Between a robot's shoulder and its elbow runs one straight link, through which a cable harness up to 11 mm thick passes. Its mass counts against the shoulder's motor. Measure from the shoulder's seam plane, on the link's axis.

- Shoulder end: a socket of 154 mm bore, its rim 0.5 mm and its floor 14.5 mm behind the plane. It is 164 mm across the steel band that covers its screws. Sixteen M5 screws enter radially 8 mm behind the plane, 22.5° apart, the first at 11.25°. An open slot, 8 mm deep from the plane, takes a 4 mm pin at 180°.
- Elbow end: seam plane at 434 mm. The socket has a 118 mm bore, its rim 0.5 mm and its floor 12.5 mm beyond the plane, and is 128 mm across its band; sixteen M4 screws enter 7 mm beyond it at the same angles, with the slot on the same side.
- Each socket's corner holds an O-ring of 1.5 mm cord.
- Peak bending 459 Nm at the shoulder end, 217 at the elbow end.
- Oil spray, wiped down daily.
- 300 a year.

Both neighbours are sockets, so the link has a spigot at each end, 153.9 and 117.9 mm across. It needs large ends and a light middle. An extruded tube would need two bonded end pieces; a sand casting in A356 gets the whole shape at once, and 300 a year suits a pattern and a core.

The waist is 110 mm outside and about 101 inside. At 459 Nm that gives 459,000 / 37,800 mm³ = 12 MPa, so strength isn't the limit, and 4.5 mm is a wall that sand casting fills reliably. The outside flows to the ends in one smooth curve with no ledges for grease, apart from a plain 5 mm collar at each seam. Between collar and socket stays a groove 0.5 mm wide and 5 mm deep, which a cloth can't clean: fill it with silicone once the screws are tight.

The spigots are turned, with walls of about 9 and 7 mm for the radial threads. A 2.1 mm chamfer on each squeezes its O-ring into the socket's corner. The radial threads run through into the bore and so bypass that ring: their screws are set in medium threadlocker, which also seals them. A pressed pin clocks each end.

The part in build123d (millimetres):

```python
"""Upper arm."""

from dataclasses import dataclass
from functools import cache
from math import cos, hypot, radians, sin, sqrt, tan
from build123d import *

UPPER_ARM = 620
PRESS = 0.02
PITCH = {2.5: 0.45, 3: 0.5, 4: 0.7, 5: 0.8, 6: 1, 8: 1.25}
DRILL_POINT, JIG_POINT = 140, 118
WALL = 4
SEAM_TILT = 15
SEAM_GAP = 0.5
BAND_T = 0.8
SOCKET_WALL, SOCKET_LEDGE, RADIAL_THREAD, LINK_FIT = 5, 3.5, 11, 0.1
CORE_STOCK = 1.5
CLOCK_PIN = 4
CLOCK_PIN_LENGTH = 8
CLOCK_Z = -5.5
CORD_CHAMFER = 2.1
POST_SHIM = 1
TUBE_SEAL_W = 3
BALL_W = 7
END_TURN = 5.5
PILOT = 3
BEARING_LIP = 5
SHIM = 0.2
RACE_RING = 2.5
RACE_BORE = 19
RACE_DOWELS = 38
CLAMP_GAP = 0.3
CLAMP_PILOT = 1
SENSOR_RIM = 8
GAUGE = (3, 3, 0.2)
BRIDGE_T = 1.5
CARRIER_T = 4
BOARD_T = 1.6
READER_SPACER = 9
BOARD_SPACER = 18
CAP_POSTS = ((15, 24), (-19, 31), (-19, -31), (15, -24))  # small size; the others spread them
BOARD_SIDE = 35.5
DRIVE_PLUGS = {"shaft": (25, -10.5), "link": (25, 10.5), "motor": (-5, 30), "brake": (5.5, -31), "reader": (-6, -32.5),
               "shaft data": (17, -10.5), "link data": (17, 4), "winding": (-25, -21), "keys": (-32, 0)}  # J1 to J9
EDGE_PLUG = 14.5


@dataclass(frozen=True)
class Size:
    """One size of joint drive. Z runs from the turning seam toward the cap, X toward the housing's neck."""
    name: str
    mouth: float  # across the turning seam
    seam: float  # across the cap seam
    band: float  # width of the seam band
    spread: float  # of posts and board, against the small size
    count: int  # screws in a ring
    screw: float  # of the fixed rings
    hub_screw: float
    cup_screw: float
    radial_screw: tuple  # thread, length
    radials: tuple  # count, angle of the first
    rim_fit: float  # play of the sensor's rim in its socket; the small size's is H7/g6
    flange: tuple  # diameter, thickness, screw circle
    seat: tuple  # heights at which the flange screws' heads bear, and the drive on its housing
    bearing: tuple  # bore, race, outside, width, inner and outer screw circles
    seal: float  # the sensor's neck, on which the lip seal runs
    beam: float  # width of the sensor's four beams
    corner: float  # radius at their roots
    tie_height: float  # of the harness's tie above the drive board
    hub_t: float
    gear: tuple  # size, ratio, pitch diameter, length
    ring: tuple  # rigid ring: diameter, width, screw circle
    cup: tuple  # boss of the flexible cup: diameter, thickness, screw circle
    nest: float  # how far the motor's front bearing reaches into the wave generator
    cam_seat: float  # length of the wave generator's press fit
    motor: tuple  # stator diameter, stator bore, rotor bore, stack
    brake: tuple  # diameter, height
    lengths: tuple  # of the flange, bearing, sensor, cup, motor and brake screws
    dowels: tuple  # lengths: through the roller bearing, and into the rigid ring
    ports: str  # the bus ports on the shaft plug and on the link plug; A, the way in, faces the base

    spigot = property(lambda s: s.mouth - 2 * SOCKET_WALL)
    case = property(lambda s: s.bearing[2] + 2 * (s.screw - 1))
    # A thin roller bearing has no holes: its rings are clamped, which puts its rollers on a wider circle.
    thin = property(lambda s: s.bearing[4] < s.bearing[0])
    pilot = property(lambda s: RACE_BORE if s.thin else s.bearing[0])
    face_z = property(lambda s: -SEAM_GAP - s.band)
    band_z = property(lambda s: -SEAM_GAP - s.band / 2)
    radial_z = property(lambda s: s.face_z + s.radial_screw[0] + 1.5)
    opening = property(lambda s: s.spigot - 2 * SOCKET_LEDGE)
    cored = property(lambda s: s.opening - 2 * CORE_STOCK)
    head_z = property(lambda s: s.screw + 0.5)
    bearing_z = property(lambda s: s.flange[1])
    seat_z = property(lambda s: s.seat[1])
    race_z = property(lambda s: s.bearing_z + RACE_RING * s.thin)
    collar_z = property(lambda s: s.race_z - CLAMP_PILOT)
    hub_z = property(lambda s: s.race_z + s.bearing[3])
    race_ring_z = property(lambda s: s.hub_z - BEARING_LIP - CLAMP_GAP)
    tube_z = property(lambda s: s.hub_z - PILOT)
    cup_z = property(lambda s: s.hub_z + s.hub_t)
    sensor_screw_z = property(lambda s: s.cup_z - SHIM - s.lengths[2] - 0.6)
    dowel_out = property(lambda s: (s.dowels[0] - s.bearing[3]) / 2)
    motor_z = property(lambda s: s.cup_z + s.gear[3])
    ring_z = property(lambda s: s.motor_z - s.ring[1])
    ring_thread = property(lambda s: max(2 * s.screw + 2, s.lengths[4] - (s.brake_z + 1 - s.ring_z) + 1.5 * PITCH[s.screw]))
    boss_z = property(lambda s: s.motor_z - 1 - s.nest)
    cam_z = property(lambda s: s.boss_z - 5.5)
    shaft_z = property(lambda s: s.boss_z - 0.5 - s.cam_seat)
    nose_z = property(lambda s: s.shaft_z - 0.3 - TUBE_SEAL_W)
    stack_z = property(lambda s: s.boss_z + 2 + BALL_W + 1 + END_TURN)
    stack_end = property(lambda s: s.stack_z + s.motor[3])
    plate_z = property(lambda s: s.stack_end + END_TURN + 2.5)
    brake_z = property(lambda s: s.plate_z + 3.5)
    carrier_z = property(lambda s: s.brake_z + s.brake[1])
    reader_z = property(lambda s: s.carrier_z + CARRIER_T + READER_SPACER)
    board_z = property(lambda s: s.carrier_z + CARRIER_T + BOARD_SPACER)
    tube_end = property(lambda s: s.board_z + 4)
    post_z = property(lambda s: s.board_z + BOARD_T + BRIDGE_T + POST_SHIM)
    window_r = property(lambda s: s.seal / 2 + 2.5)
    gauge_r = property(lambda s: sqrt((s.window_r + s.corner) ** 2 - (s.beam / 2 + s.corner) ** 2) + GAUGE[0] / 2 + 0.1)
    recess_r = property(lambda s: s.spigot / 2 - SENSOR_RIM - 1.5)
    sensor_board_r = property(lambda s: s.opening / 2 - 0.6)
    tie_x = property(lambda s: s.window_r + 5)
    posts = property(lambda s: [(round(x * s.spread), round(y * s.spread)) for x, y in CAP_POSTS])
    plugs = property(lambda s: {name: (x * s.spread, BOARD_SIDE * s.spread - EDGE_PLUG if name == "motor" and s is not SMALL else y * s.spread) for name, (x, y) in DRIVE_PLUGS.items()})
    # Screw rings: the motor's leave a gap at 90 degrees for its leads, and neighbouring rings are staggered.
    flange_holes = property(lambda s: circle_of(s.flange[2], s.count, 90 + 180 / s.count))
    outer_holes = property(lambda s: circle_of(s.bearing[5], s.count, 90))
    inner_holes = property(lambda s: circle_of(s.bearing[4], s.count, 0))
    cup_holes = property(lambda s: circle_of(s.cup[2], s.count, 180 / s.count))
    motor_holes = property(lambda s: circle_of(s.ring[2], s.count, 90 + 180 / s.count))
    lead_angles = property(lambda s: [90, 270 - 360 / s.count])
    # Class 12.9 screws and diamond shims carry the output's torque; a pilot centres each drilled ring, and one hardened diamond pin clocks it.
    outer_dowels = property(lambda s: circle_of(s.bearing[5], 0 if s.thin else 1, 90 - 90 / s.count))
    inner_dowels = property(lambda s: circle_of(RACE_DOWELS if s.thin else s.bearing[4], 2 if s.thin else 1, 180 / s.count))
    sensor_dowels = property(lambda s: [] if s.thin else s.inner_dowels)
    ring_dowels = property(lambda s: circle_of(s.ring[2], 1, 90 + 90 / s.count))
    brake_holes = property(lambda s: circle_of(s.brake[0] - 7, 3, 30))
    sensor_board_holes = property(lambda s: circle_of(2 * s.sensor_board_r - 6, 4, 45))
    radial_angles = property(lambda s: [s.radials[1] + k * 360 / s.radials[0] for k in range(s.radials[0])])
    pin_angle = property(lambda s: 180 + s.radials[1] - 180 / s.radials[0])


LARGE = Size("Large", mouth=164, seam=172, band=14, spread=1.6, count=10, screw=5, hub_screw=5, cup_screw=6, radial_screw=(5, 12), radials=(16, 11.25), rim_fit=LINK_FIT,
             flange=(150, 10, 139), seat=(5.5, 10), bearing=(55, 85, 120, 15, 65, 105), seal=75, beam=11, corner=4.5, tie_height=22,
             hub_t=7, gear=(32, 120, 82, 42), ring=(110, 14, 100), cup=(52, 4, 40), nest=5, cam_seat=16,
             motor=(90, 56, 40, 40), brake=(84, 16.5), lengths=(14, 30, 40, 14, 85, 25), dowels=(30, 14), ports="AB")
MEDIUM = Size("Medium", mouth=128, seam=142, band=12, spread=1.25, count=8, screw=4, hub_screw=5, cup_screw=5, radial_screw=(4, 10), radials=(16, 11.25), rim_fit=LINK_FIT,
              flange=(120, 8.5, 111), seat=(8, 12), bearing=(35, 66, 95, 15, 45, 83), seal=55, beam=9, corner=3.5, tie_height=13,
              hub_t=6, gear=(25, 120, 64, 34), ring=(98, 10, 91), cup=(38, 3, 27), nest=6, cam_seat=10,
              motor=(84, 58, 30, 18), brake=(68, 13.5), lengths=(12, 25, 35, 12, 60, 22), dowels=(26, 12), ports="BA")
SMALL = Size("Small", mouth=92, seam=107, band=14, spread=1, count=6, screw=3, hub_screw=5, cup_screw=4, radial_screw=(5, 12), radials=(12, 0), rim_fit=0.04,
             flange=(87, 7, 81), seat=(8.5, 14), bearing=(45, 56.5, 70, 10, 27, 78), seal=35, beam=2.5, corner=3, tie_height=14,
             hub_t=5, gear=(20, 100, 51, 18), ring=(70, 8, 62), cup=(34, 3.5, 25), nest=0, cam_seat=5,
             motor=(55, 35, 26, 14), brake=(54, 13.5), lengths=(12, 10, 30, 8, 55, 22), dowels=(8, 8), ports="BA")


@dataclass(frozen=True)
class Housing:
    """A barrel for a drive, with a neck whose socket takes the next link."""
    name: str
    size: Size
    seam_z: float
    neck: Size
    neck_z: float
    reach: float  # from the barrel's axis to the seam at the neck's end
    clip: float  # angle of the band's screw

    socket = property(lambda h: Location(Plane((h.reach, 0, h.neck_z), x_dir=(0, 0, 1), z_dir=(1, 0, 0))))
    rim = property(lambda h: Pos(0, 0, h.seam_z) * Rot(0, -SEAM_TILT, 0))
    ledge_z = property(lambda h: h.size.seat_z + 3 * h.size.screw + 2)


SHOULDER_HOUSING = Housing("Shoulder housing", LARGE, 157, LARGE, 87, 102, 221)
ELBOW_HOUSING = Housing("Elbow housing", MEDIUM, 122, MEDIUM, 70.5, 84, 135)
ARM_LENGTH = UPPER_ARM - SHOULDER_HOUSING.reach - ELBOW_HOUSING.reach
ARM_LAND = 5  # a plain collar beside each band
ARM_ROWS = ((ARM_LAND, 82), (20, 75.5), (40, 66.5), (70, 58), (120, 55.5), (220, 55.5), (320, 55), (375, 55.5), (410, 59), (ARM_LENGTH - ARM_LAND, 64))  # along, radius


def circle_of(d, count, start):
    """Points on a screw circle."""
    return [(d / 2 * cos(a), d / 2 * sin(a)) for a in (radians(start + 360 * k / count) for k in range(count))]


def chamfered(outline):
    """The (diameter, z) corners of a turned outline; a third number chamfers that corner."""
    points = []
    for k, (d, z, *cut) in enumerate(outline):
        if not cut:
            points.append((d, z))
            continue
        for d2, z2, *_ in (outline[k - 1], outline[(k + 1) % len(outline)]):
            share = cut[0] / hypot((d2 - d) / 2, z2 - z)
            points.append((d + (d2 - d) * share, z + (z2 - z) * share))
    return points


def half_section(outline):
    """The sketch of a turned outline, to be revolved about Z."""
    return Face(Wire.make_polygon([(d / 2, 0, z) for d, z in chamfered(outline)]))


def disc(place, radius):
    return place * Face(Wire.make_circle(radius))


def point_length(d, point=DRILL_POINT):
    return d / 2 / tan(radians(point / 2))


@cache
def drilled(d, depth, point=DRILL_POINT):
    """A drilled hole that goes down from the origin."""
    return Solid.revolve(half_section([(0, 0), (d, 0), (d, -depth), (0, -depth - point_length(d, point))]), 360, Axis.Z)


@cache
def tapped(d, depth):
    """A tapped hole that goes down from the origin, drilled two pitches past its thread."""
    core, end = d - PITCH[d], depth + 2 * PITCH[d]
    outline = [(0, 0.5), (d, 0.5), (d, -depth), (core, -depth), (core, -end), (0, -end - point_length(core))]
    return Solid.revolve(half_section(outline), 360, Axis.Z)


def radial(d, z, angles):
    """Places round a diameter, with their Z pointing outward."""
    return [Rot(0, 0, a) * Pos(d / 2, 0, z) * Rot(0, 90, 0) for a in angles]


def seat_d(s):
    """The seat under a seam band."""
    return s.mouth - 2 * BAND_T


def spigot_cuts(s):
    """The radial threads and the clocking pin's hole in a spigot."""
    return [*[place * tapped(s.radial_screw[0], RADIAL_THREAD) for place in radial(s.spigot, s.radial_z, s.radial_angles)],
            radial(seat_d(s), CLOCK_Z, [s.pin_angle])[0] * drilled(CLOCK_PIN - PRESS, CLOCK_PIN_LENGTH + 1, JIG_POINT)]


def spigot_section(s):
    """The spigot at the end of a cast link."""
    return half_section([(0, s.face_z), (s.spigot - LINK_FIT, s.face_z, CORD_CHAMFER), (s.spigot - LINK_FIT, 0), (0, 0)])


def spigot_bore(s):
    return s.spigot - 2 * (s.radial_screw[1] - 3)


ARM_END = Pos(0, 0, ARM_LENGTH) * Rot(180, 0, 0)


def arm_section(rows):
    with BuildSketch(Plane.XZ) as section:
        with BuildLine():
            Spline([(r, z) for z, r in rows])
            Polyline(rows[-1][::-1], (rows[-1][1], ARM_LENGTH), (0, ARM_LENGTH), (0, 0), (rows[0][1], 0), rows[0][::-1])
        make_face()
    return section.sketch.face()


def arm_room():
    rows = [(ARM_LAND, spigot_bore(LARGE) / 2), (ARM_ROWS[1][0], ARM_ROWS[1][1] - 7.5), *[(z, r - WALL - 0.5) for z, r in ARM_ROWS[2:-2]],
            (ARM_ROWS[-2][0], spigot_bore(MEDIUM) / 2 + 0.5), (ARM_ROWS[-1][0], spigot_bore(MEDIUM) / 2)]
    return arm_section(rows)


with BuildPart() as arm:
    revolve(arm_section(ARM_ROWS), Axis.Z)
    revolve(arm_room(), Axis.Z, mode=Mode.SUBTRACT)
    for s, end in ((LARGE, Pos()), (MEDIUM, ARM_END)):
        revolve(end * spigot_section(s), Axis.Z)
        extrude(disc(end, spigot_bore(s) / 2), s.face_z, mode=Mode.SUBTRACT)
        with Locations(end):
            add(spigot_cuts(s), mode=Mode.SUBTRACT)

result = arm.part
```
